A hand rail for the C-shaped arm of a mobile X-ray machine. Theatre staff take hold of it, often without looking, to swing the C round a patient.

Requirements:
- It joins two posts whose mid-planes are 31 degrees apart about the C's centre. Each post is of 304 stainless steel, 20 mm thick, and offers a flat face, 24 mm wide in the radial direction, centred at radius 720 mm and 44 mm off the C's side.
- It keeps the same distance from the C's rim all along.
- A gloved hand needs at least 30 mm between rail and side.
- One person may hang 500 N on its middle.
- Smooth, easy to wipe, and proof against disinfectant.
- 720 a year.

To keep an even distance from the rim, the rail is rolled to a 720 mm radius about the C's centre. A straight one would sag 24 mm toward the middle. It ends square to that curve, 14.7 degrees either side of centre, so it just fits between the posts' faces and is about 370 mm long.

I use 20 mm stainless tube with a 2 mm wall. The diameter fills the hand, leaves 34 mm to the C's side, and keeps 2 mm of post face all round for the weld. Taken as a simple span, 500 N in the middle gives 500 x 370 / 4 = 46 N m, or 100 MPa, about half the yield of 304. A 1 mm wall would see 170 MPa and be harder to weld.

Polished 304 needs no coating that rings and gloves could wear through. There are no holes or flattened ends where dirt could collect.

The model, in CadQuery:

```python
"""Grab rail. The origin lies on the C's axis, in the rail's own mid-plane: y = 0 is 44 mm off the C's side."""

import math
import cadquery as cq

GRAB_R = 720
GRAB_D = 20
GRAB_SPAN = 31
POST_W = 20


def polar(r, angle, y=0):
    """A point in the arc's plane; angles run from +x toward +z."""
    return cq.Vector(r * math.cos(math.radians(angle)), y, r * math.sin(math.radians(angle)))


def radial(angle):
    """Sketch in radius and y, across the arc."""
    return cq.Plane(origin=(0, 0, 0), xDir=polar(1, angle), normal=polar(1, angle + 90))


def span(pair):
    return pair[1] - pair[0]


def across(half):
    return -half, half


GRAB_ENDS = across(GRAB_SPAN / 2 - math.degrees(POST_W / 2 / GRAB_R) - 0.01)
radius = GRAB_R
d = GRAB_D
ends = GRAB_ENDS
wall = 2

bar = (
    cq.Workplane(radial(ends[0]))
    .moveTo(radius, 0)
    .circle(d / 2)
    .moveTo(radius, 0)
    .circle(d / 2 - wall)
    .revolve(span(ends), (0, 0, 0), (0, -1, 0))
)

result = bar
```
